In a hand-set gas thruster, a slim nozzle tilts 40° each way about a fixed cross axis; this part is its joint, and ten a year are made. From the joint's centre: two half-round stainless seats, 5 mm across, take the cross axis, the upper from 7.7 mm outward and the lower from 7.5 mm, to beyond 10.5 mm on both sides. The room round the middle is 15.4 mm across above the centre and 15 mm below it. Below, a greased 12x1.5 O-ring lies on a floor 4.15 mm under the centre, round a 12 mm gas passage, and must seal at every tilt. The nozzle screws in from above with M6x0.5, and its 5.2 mm nose, bored 3.5 mm, ends 1.5 mm below the centre. Nitrogen at up to 16 bar pushes outward. The nozzle is set only with the gas shut, and a fingertip must then move the joint.

Only a sphere keeps the same squeeze on the O-ring at every tilt. At 14 mm across and centred, it would press the ring by about 0.19 mm. Ring and gas lift it by 0.05 mm, the trunnions' play in their seats, which leaves about 0.17 mm, a ninth of the cord. That seals and, with grease and the gas shut, still lets a finger move it. It runs in stainless seats, so I choose phosphor bronze, which doesn't gall there.

Gas on the 12.5 mm sealing circle pushes with about 196 N. Each 4.9 mm trunnion takes half, some 2.4 mm from its root: about 20 MPa, eased by a 1 mm fillet. The gas way is 4 mm. At full tilt its edge stands 57° from the seat's axis, and the O-ring touches at 63°, so the hole never crosses the seal. A flat 6 mm above the centre starts the thread, and a shoulder at the bottom stops the nozzle's nose. Ball and trunnions are turned in one chucking, so they share an axis; the gas way is milled afterwards.

The model, in build123d:

```python
"""Nozzle ball. Trunnions along z, gas way along x."""

from collections import namedtuple
from build123d import *

Thread = namedtuple("Thread", "d pitch angle", defaults=[60])
SLIP = 0.1  # play of the trunnions in their split seats, on the diameter
GAP = 0.2  # between faces that must not bear
EDGE = 0.3
SLOT_NOZZLE_THREAD = Thread(6, 0.5)
SLOT_NOZZLE_IN = -1.5
SLOT_NOSE_L = 1.2
BALL_D, BALL_FLAT, BALL_BORE, TRUNNION_D, TRUNNION_END = 14, 6, 4, 5, 10.5
TRUNNION_ROOT = 1


def core(thread):
    """The tap drill of a thread."""
    return round(thread.d - thread.pitch, 1)


def half_section(outside, inside=None, plane=Plane.XZ):
    """Half the section of a turned piece. Corners are (diameter, z) or (diameter, z, chamfer), in rising order."""
    corners = outside + (inside or [(0, outside[0][1]), (0, outside[-1][1])])[::-1]
    with BuildSketch(plane) as section:
        Polygon(*[(d / 2, z) for d, z, *_ in corners], align=None)
        for d, z, *edge in corners:
            if edge:
                chamfer(section.vertices().sort_by_distance((d / 2, z, 0))[0], edge[0])
    return section.sketch


TRUNNION = TRUNNION_D - SLIP
TRUNNION_OUTSIDE = [(TRUNNION, -TRUNNION_END, EDGE), (TRUNNION, TRUNNION_END, EDGE)]
BALL_TAPPED = BALL_FLAT - SLOT_NOZZLE_IN - SLOT_NOSE_L + GAP

with BuildPart() as ball:
    Sphere(BALL_D / 2, rotation=(0, 0, 90))
    revolve(half_section(TRUNNION_OUTSIDE), Axis.Z)
    fillet(ball.edges().filter_by(GeomType.CIRCLE).filter_by(lambda e: abs(e.radius - TRUNNION / 2) < 0.01 and abs(e.center().Z) < BALL_D / 2), TRUNNION_ROOT)
    split(bisect_by=Plane.YZ.offset(BALL_FLAT), keep=Keep.BOTTOM)
    with Locations(Plane.YZ.offset(BALL_FLAT)):
        Hole(SLOT_NOZZLE_THREAD.d / 2, BALL_TAPPED)
        Hole(core(SLOT_NOZZLE_THREAD) / 2, BALL_FLAT - SLOT_NOZZLE_IN)
        Hole(BALL_BORE / 2, BALL_D)

result = ball.part
```
